This piece closes the top of a welded cradle foot, 600 mm long, that supports a large cylinder on a rail car. Measure from the outer face of the foot's back plate and from its base. The back plate is 15 mm thick and ends 400 mm up, as do three upright ribs spaced 222 mm apart. In front, a curved plate 20 mm thick ends in a sloping face: its lower corner is 171 mm forward and 403 mm up, its upper corner 186 mm forward and 417 mm up. The curved plate's upper face carries the cylinder, whose radius is 1250 mm and whose axis lies 1100 mm forward and 1269 mm up. A badly lowered cylinder may land along the piece with 80 kN, spread over 500 mm. Yearly need is 240.

A cylinder landing with 80 kN along 500 mm gives 160 N/mm. Between ribs 222 mm apart that is a moment of about 0.99 kN m. A 180 mm wide strip of 20 mm S235 takes it at 82 MPa, so the top survives a missed set-down.

The plate is a laser-cut rectangle, 600 × 180 mm, lying on the back plate and the ribs. The curved plate arrives at close to 45°, and a square edge would collide with it. I bevel the lower front edge by 12 mm at 45°, so that it lies on the end of the curved plate. An 8 mm land stays at the top. A knife edge would burn away in welding, and 2 mm would be enough against that, but it would bring the front 6 mm further forward. The land's upper edge would then stand 2.2 mm inside the cylinder's radius, so the cylinder would ride on this edge and not on the curved plate. With 8 mm the edge clears the cylinder by 2.2 mm and leaves room for the weld below the curved face. The bevel is straight, so it can be milled with the plate standing on its back edge.

CAD program (build123d, mm):

```python
"""Saddle top. The bevel under its front edge lies on the end of the curved face plate.

y runs from the car's middle to the back plate's outer face, at 1100; z = 0 is this piece's underside, 400 above the underside of the foot's base.
"""

import math
from build123d import *

PLATE = 15
THICK = 20
DECK_W = 2200
SADDLE_L = 600
SADDLE_H = 420
CRADLE_R = 1250
TOE_ANGLE, CREST_ANGLE = 9, 47
CRADLE_Z = PLATE + (CRADLE_R + THICK) * math.cos(math.radians(TOE_ANGLE))  # the cylinder's axis above the underside of the foot's base: the curved plate's lower end lies on that base, which is PLATE thick
SADDLE_BACK = DECK_W / 2
CREST_Y = (CRADLE_R + THICK) * math.sin(math.radians(CREST_ANGLE))  # the face plate's lower corner
CREST_Z = CRADLE_Z - (CRADLE_R + THICK) * math.cos(math.radians(CREST_ANGLE))
TOP_LAND = 8  # left by the bevel under the top plate's front edge; sets that edge back, 2 clear of the cylinder
CREST_BEVEL = SADDLE_H - TOP_LAND - CREST_Z

with BuildPart() as top:
    with Locations((0, CREST_Y - CREST_BEVEL)):
        Box(SADDLE_L, SADDLE_BACK - CREST_Y + CREST_BEVEL, THICK, align=(Align.CENTER, Align.MIN, Align.MIN))
    chamfer(top.edges().filter_by(Axis.X).group_by(Axis.Z)[0].sort_by(Axis.Y)[0], THICK - TOP_LAND)

result = top.part
```
